- This piece hangs a sprung suction-cup holder under a robot's turning spindle, on the same axis.
- Top: the spindle ends in a flat disc 22 mm across, with an M4 thread on the axis and a 2 mm dowel 8 mm from it, standing 2 mm proud.
- Bottom: the holder has an M8 × 0.75 thread 11 mm long, a hexagon head below and a nut above. Its stem rises to 19 mm above the mounting face when the cup is pressed.
- The disc and the holder's mounting face may be at most 30 mm apart.
- The M4 screw and the nut must both be reachable.
- Loads: 1.5 N m about the axis if the tool jams; 60 N upward when the cup is driven onto the bench.
- Dry indoor use, 300 a year.

Screw, nut and moving stem all lie on one axis, so the piece has to go round them. A C folded from one strip does that and stays open on three sides for the tools.

The height is 27.5 mm. With 2 mm sheet and the M4 button head under the top leg, about 4 mm remain above the stem at the end of its travel.

The upright web stands off the axis, so 60 N bends it with a lever of 12.5 mm. On a strip 22 mm wide and 2 mm thick that makes about 51 MPa, well within 5052-H32, an alloy that also folds to a 2 mm inside radius without cracking.

One central screw could slip round. The dowel takes the 1.5 N m as 188 N. Its hole lies in the same leg as the screw's, so the folds can't shift one against the other, and all three holes are laser-cut with the blank. Only the place of the holder's hole under the screw depends on the folds.

The model, in build123d:

```python
"""Tool bracket."""

from build123d import *

CLEAR = {2: 2.4, 2.5: 2.9, 3: 3.4, 4: 4.5, 5: 5.5, 6: 6.6}
SMALL_DOWEL = 2
DISC_PIN = 8
BRACKET_T, BRACKET_R, BRACKET_L, BRACKET_W, BRACKET_H = 2, 2, 27, 22, 27.5
STEM = 8


def near(shapes, *points):
    return [min(shapes, key=lambda s: (s.center() - Vector(*p)).length) for p in points]


def inner_line(line, t):
    """The line that runs t to the left of a polyline."""
    ways = [(Vector(*b) - Vector(*a)).normalized() for a, b in zip(line, line[1:])]
    left = [Vector(-w.Y, w.X) for w in ways]
    return [tuple(Vector(*p) + (m + n) * (t / (1 + m.dot(n))))[:2] for p, m, n in zip(line, left[:1] + left, left + left[-1:])]


def folded(line, t, r):
    """Section of a bent sheet that lies to the left of the line, with inside radius r."""
    inner = inner_line(line, t)
    with BuildSketch() as section:
        with BuildLine():
            Polyline(*line, *inner[::-1], close=True)
        make_face()
        for a, b, c, twin in zip(line, line[1:], line[2:], inner[1:]):
            turns_left = (b[0] - a[0]) * (c[1] - b[1]) > (b[1] - a[1]) * (c[0] - b[0])
            fillet(near(section.vertices(), twin if turns_left else b), r)
            fillet(near(section.vertices(), b if turns_left else twin), r + t)
    return section.sketch


BRACKET_LINE = [(-BRACKET_L / 2, 0), (BRACKET_L / 2, 0), (BRACKET_L / 2, BRACKET_H), (-BRACKET_L / 2, BRACKET_H)]

with BuildPart() as bracket:
    extrude(Plane.XZ * folded(BRACKET_LINE, BRACKET_T, BRACKET_R), amount=BRACKET_W / 2, both=True)
    Hole(STEM / 2 + 0.1, BRACKET_T)
    for u, d in ((0, CLEAR[4]), (-DISC_PIN, SMALL_DOWEL + 0.1)):
        with Locations((u, 0, BRACKET_H)):
            Hole(d / 2, BRACKET_T)

result = bracket.part
```
